This is the palm of a parallel gripper: two like plates lie face to face and carry the finger links and the drive pinion. The origin is on the wrist's roll axis at the roll horn's face; x is forward.

- Four pivot sleeves, 4.96 mm across, turn at (48, ±15) and (70, ±6.5) mm.
- The pinion turns at (26.6, -9) mm on a ring 18.92 mm across, which bears in the lower plate only. The pinion's end, 17 mm across, reaches 2.5 mm into the upper one.
- The pinion meshes with a gear on the pivot at (48, -15). Their centres must hold at 22.2 mm.
- The tooth load pushes the pinion sideways with 39 N.
- Two M3 screws at (13, ±6.5) mm fix the palm to the wrist.
- The palm hangs nearly 0.3 m from the shoulder, so weight matters. The gears should stay visible.
- Build rate: 1,000 grippers a year.

What matters is where the bores lie. I laser cut the plate from 3 mm 5052, then ream the four 5 mm pivots and the 19 mm pinion bore in one jig. The gear centres then come from a single set-up and don't depend on the laser's edge.

At 3 mm thick the lower plate carries the pinion's ring at 39 / (19 × 3) = 0.7 MPa. The pinion goes in from above with its ring pressed on, so the upper plate needs the same opening to let the ring through, and both plates can be one part.

The outline widens from 23 mm at the wrist to 43 mm round the outer pivots, then narrows to the front pair. Two windows take out metal between the bores and show the gears. They leave 3 mm round the pinion's bore; at the sloping outer edge its rim comes down to 2.4 mm. The finish is tumbled and anodised.

CAD program (FreeCAD, mm):

```python
"""Palm plate."""

from math import sqrt
import FreeCAD as App
import Part
from FreeCAD import Vector

CLAW_SHEET = 3
M3_CLEAR = 3.4
MODULE = 1.5
CRANK_TEETH = 20
PINION_CENTRES = 22.2
PINION_Y = -9
CRANK_X, CRANK_Y = 48, MODULE * CRANK_TEETH / 2
PINION_X = CRANK_X - sqrt(PINION_CENTRES**2 - (CRANK_Y + PINION_Y) ** 2)
KNUCKLE = (22, -8.5)  # from the crank's pivot to the idler link's, on palm and finger
PIVOT_D, PIVOT_BOSS_D = 5, 11
PALM_BACK, PALM_BACK_W, PALM_W, PALM_SIDE, PALM_R = 8.5, 23, 43, (24, 58.5), 2
PINION_HOLE_D, PINION_RIM, PALM_WINDOW_R, PALM_WINDOW_END_R = 19, 3, 1.5, 4
PALM_BACK_WINDOW = [(21, 9), (26, 14.5), (46.5, 14.5), (46.5, -9), (30, -9), (22, 2)]
PALM_FRONT_WINDOW = [(50.5, 15), (56, 15), (63, 6), (63, -6), (56, -15), (50.5, -15)]
FLANGE_SCREW_X, FLANGE_SCREW_PITCH = 13, 13
FLANGE_HOLES = [(FLANGE_SCREW_X, j * FLANGE_SCREW_PITCH / 2) for j in (1, -1)]
PALM_PIVOTS = [(CRANK_X + dx, j * (CRANK_Y + dy)) for dx, dy in ((0, 0), KNUCKLE) for j in (1, -1)]


def prism(points):
    corners = [Vector(x, y, 0) for x, y in points]
    face = Part.Face(Part.makePolygon(corners + corners[:1]))
    return face.extrude(Vector(0, 0, CLAW_SHEET))


def disc(radius, x, y):
    return Part.makeCylinder(radius, CLAW_SHEET, Vector(x, y, 0))


def upright_edges(shape, wanted):
    return [e for e in shape.Edges if e.BoundBox.ZLength > CLAW_SHEET / 2 and wanted(e.CenterOfMass)]


boss, (nose_x, nose_y) = PIVOT_BOSS_D / 2, PALM_PIVOTS[2]
half = [(PALM_BACK, PALM_BACK_W / 2), (PALM_SIDE[0], PALM_W / 2), (PALM_SIDE[1], PALM_W / 2), (nose_x + boss, nose_y + boss / 2)]

far_end = lambda v: v.x < PINION_X and v.y >= PALM_BACK_WINDOW[0][1] - 0.1
rims = [disc(boss, x, y) for x, y in PALM_PIVOTS[:2]]
rims.append(disc(PINION_HOLE_D / 2 + PINION_RIM, PINION_X, PINION_Y))
windows = []
for points in (PALM_BACK_WINDOW, PALM_FRONT_WINDOW):
    window = prism(points)
    for rim in rims:
        window = window.cut(rim)
    window = window.removeSplitter()
    corners = upright_edges(window, lambda v: not far_end(v))
    window = window.makeFillet(PALM_WINDOW_R, corners)
    ends = upright_edges(window, far_end)
    if ends:
        window = window.makeFillet(PALM_WINDOW_END_R, ends)
    windows.append(window)

plate = prism([(x, -y) for x, y in half] + half[::-1])
plate = plate.makeFillet(boss, upright_edges(plate, lambda v: v.x > nose_x + boss - 0.1))
plate = plate.makeFillet(PALM_R, upright_edges(plate, lambda v: v.x < PALM_SIDE[1] + 0.1))

holes = [disc(PINION_HOLE_D / 2, PINION_X, PINION_Y)]
holes += [disc(M3_CLEAR / 2, x, y) for x, y in FLANGE_HOLES]
holes += [disc(PIVOT_D / 2, x, y) for x, y in PALM_PIVOTS]
for tool in windows + holes:
    plate = plate.cut(tool)

result = plate.removeSplitter()
Part.show(result)
```
